- Job: cushion the free tip of a glass UV-C lamp in its metal holder.
- The tip is a pair of 17.5 mm tubes, 20.5 mm between centres.
- Datum: the floor of the holder's pocket. The pocket is 12 mm deep, 41.1 mm long and 20.8 mm wide at its middle, with its outer corners rounded to a 10.3 mm radius. The tip stops 3 mm short of the floor, and the lamp must stay free to grow lengthwise.
- The part should stay on the lamp while a technician takes it out or puts it in.
- It sits against hot glass in full UV-C for the lamp's whole life.
- Quantity: 7,000 a year.

Glass, heat and UV-C together point to silicone, since most other rubbers crack under this light. At 7,000 a year a small two-part mould is justified, and a straight band with no undercut keeps it simple.

The liner is an oval band round both tubes, 12 mm high like the pocket. Its opening is 16.9 mm wide, 0.6 mm less than a tube, so it stretches on and stays with the lamp. Outside it measures 41 x 20.5 mm when free, with a 1.8 mm wall. Stretched over the glass it grows a little and fills the 20.8 mm pocket, so the lamp does not rattle.

Both ends are open. The tip can move through the 3 mm to the pocket's floor without pressing on rubber, and the liner fits either way up.

CAD program (OpenSCAD, mm):

```openscad
// Tip liner.

$fn = 96;

TUBE_D = 17.5;
TUBE_PITCH = 20.5;
RING_H = 30;
BLOCK_H = RING_H;
BLOCK_WEB = 6;
LINER_WALL = 1.5;
LINER_GRIP = 0.6;
LINER_H = (BLOCK_H - BLOCK_WEB) / 2;

module slot(pitch, d) {
    hull()
        for (y = [-pitch / 2, pitch / 2])
            translate([0, y]) circle(d = d);
}

module liner() {
    linear_extrude(LINER_H)
        difference() {
            slot(TUBE_PITCH, TUBE_D + 2 * LINER_WALL);
            slot(TUBE_PITCH, TUBE_D - LINER_GRIP);
        }
}

liner();
```
